Design the wheel that drives one track of a small field robot. The track is an 08B-1 roller chain, with 12.7 mm pitch, 8.51 mm rollers and 7.75 mm between its inner plates; its straight runs must lie 38.6 mm above and below the shaft's axis. Measured outboard from the chain's middle plane, the 14 mm shaft has a 17 mm collar ending at -3.6 mm and a bearing starting at 22 mm. Its 5 x 5 x 16 mm round-ended key is centred at 10 mm and stands 2 mm proud. The wheel transmits up to 4.8 N m in both directions at about 106 rpm, among soil and wet grass, and must not wander along the shaft. Yearly need: two.

A pitch radius of 38.6 mm with 12.7 mm pitch means 19 teeth: 6.35 / sin(180°/19) = 38.58 mm. The rim is 82 mm across and 7.2 mm wide, to enter the 7.75 mm between the plates, and the teeth narrow toward their tips to lead the chain in.

The rim's back lies against the shaft collar at -3.6 mm. A 30 mm hub runs outboard to 21 mm, which covers the whole key and stops 1 mm short of the bearing. An M4 set screw at 13 mm bears on the key and holds the wheel in place.

At 4.8 N m the key carries 4.8 / 0.007 = 690 N. Over 11 mm of straight flank and 2 mm of height that is 31 MPa. The keyway leaves 5.7 mm of hub above it.

C45 suits teeth that run in grit. Blank and bore are turned, the teeth milled and the keyway broached, with zinc plating against rust. For two pieces this needs no special tooling.

The model, in FreeCAD:

```python
"""Track sprocket."""

import math
import FreeCAD as App
import Part
from FreeCAD import Vector

X, Z = Vector(1, 0, 0), Vector(0, 0, 1)
LEAD = 0.5
TRACK_CHAIN = dict(pitch=12.7, roller=8.51, between=7.75, inner=11.3, pin=4.45, pin_l=17, high=11.8, plate=1.5, tooth=7.2)
TRACK_TEETH = 19
TRACK_WHEEL_D = 82
SEAT_D = 14
SPROCKET_HUB_D, SPROCKET_HUB_END = 30, 21
KEY = 5
KEY_RISE = 2.3
KEY_SCREW_AT = 13


def pitch_radius(chain, teeth):
    return chain["pitch"] / 2 / math.sin(math.pi / teeth)


def tooth_gap(chain, teeth, reach):
    """One side of an ISO 606 tooth gap on +x: the seat's floor, where seat and flank meet, the flank's centre, and its end at radius reach."""
    seat, flank, r = 0.505 * chain["roller"] + 0.05, 0.12 * chain["roller"] * (teeth + 2), pitch_radius(chain, teeth)
    angle = math.radians(45 / teeth - 65)
    way = Vector(-math.cos(angle), -math.sin(angle), 0)
    meet, centre = Vector(r, 0, 0) + way * seat, Vector(r, 0, 0) + way * (seat + flank)
    turn = math.atan2(centre.y, centre.x) - math.acos((centre.Length ** 2 + reach ** 2 - flank ** 2) / (2 * centre.Length * reach))
    return Vector(r - seat, 0, 0), meet, centre, Vector(reach * math.cos(turn), reach * math.sin(turn), 0)


def tooth_gaps(chain, teeth, outside):
    floor, meet, centre, tip = tooth_gap(chain, teeth, outside / 2 + 0.1)
    chord = (meet + tip) * 0.5 - centre
    middle = centre + chord * ((meet - centre).Length / chord.Length)
    corner = Vector(outside / 2 + 1, tip.y, 0)
    meet_2, middle_2, tip_2, corner_2 = [Vector(p.x, -p.y, 0) for p in (meet, middle, tip, corner)]
    outline = Part.Wire([
        Part.Arc(tip_2, middle_2, meet_2).toShape(),
        Part.Arc(meet_2, floor, meet).toShape(),
        Part.Arc(meet, middle, tip).toShape(),
        Part.LineSegment(tip, corner).toShape(),
        Part.LineSegment(corner, corner_2).toShape(),
        Part.LineSegment(corner_2, tip_2).toShape(),
    ])
    gap = Part.Face(outline).extrude(Z * (2 * chain["tooth"]))
    gap.translate(Z * -chain["tooth"])
    return [gap.rotated(Vector(0, 0, 0), Z, 360 * i / teeth) for i in range(teeth)]


def tooth_rim(chain, outside):
    """Half the section of a toothed rim, from the axis out; the teeth narrow to their tips."""
    half, taper, root = chain["tooth"] / 2, 0.1 * chain["pitch"], outside / 2 - 0.4 * chain["pitch"]
    return [(0, -half), (root, -half), (outside / 2, taper - half), (outside / 2, half - taper), (root, half), (0, half)]


back = -TRACK_CHAIN["tooth"] / 2
seat_r, hub_r = SEAT_D / 2, SPROCKET_HUB_D / 2

# Half section with the hub, the bore and their chamfers
section = [(seat_r, back + LEAD), (seat_r + LEAD, back)]
section += tooth_rim(TRACK_CHAIN, TRACK_WHEEL_D)[1:-1]
section += [
    (hub_r, -back),
    (hub_r, SPROCKET_HUB_END - LEAD),
    (hub_r - LEAD, SPROCKET_HUB_END),
    (seat_r + LEAD, SPROCKET_HUB_END),
    (seat_r, SPROCKET_HUB_END - LEAD),
]
points = [Vector(x, 0, z) for x, z in section]
sprocket = Part.Face(Part.makePolygon(points + points[:1])).revolve(Vector(0, 0, 0), Z, 360)

sprocket = sprocket.cut(tooth_gaps(TRACK_CHAIN, TRACK_TEETH, TRACK_WHEEL_D))
sprocket = sprocket.cut(Part.makeBox(SEAT_D / 2 + KEY_RISE, KEY, 3 * SPROCKET_HUB_END, Vector(0, -KEY / 2, -1.5 * SPROCKET_HUB_END)))
sprocket = sprocket.cut(Part.makeCylinder(4 / 2, SPROCKET_HUB_D, Vector(0, 0, KEY_SCREW_AT), X))  # M4 set screw on the key

result = sprocket
Part.show(result)
```
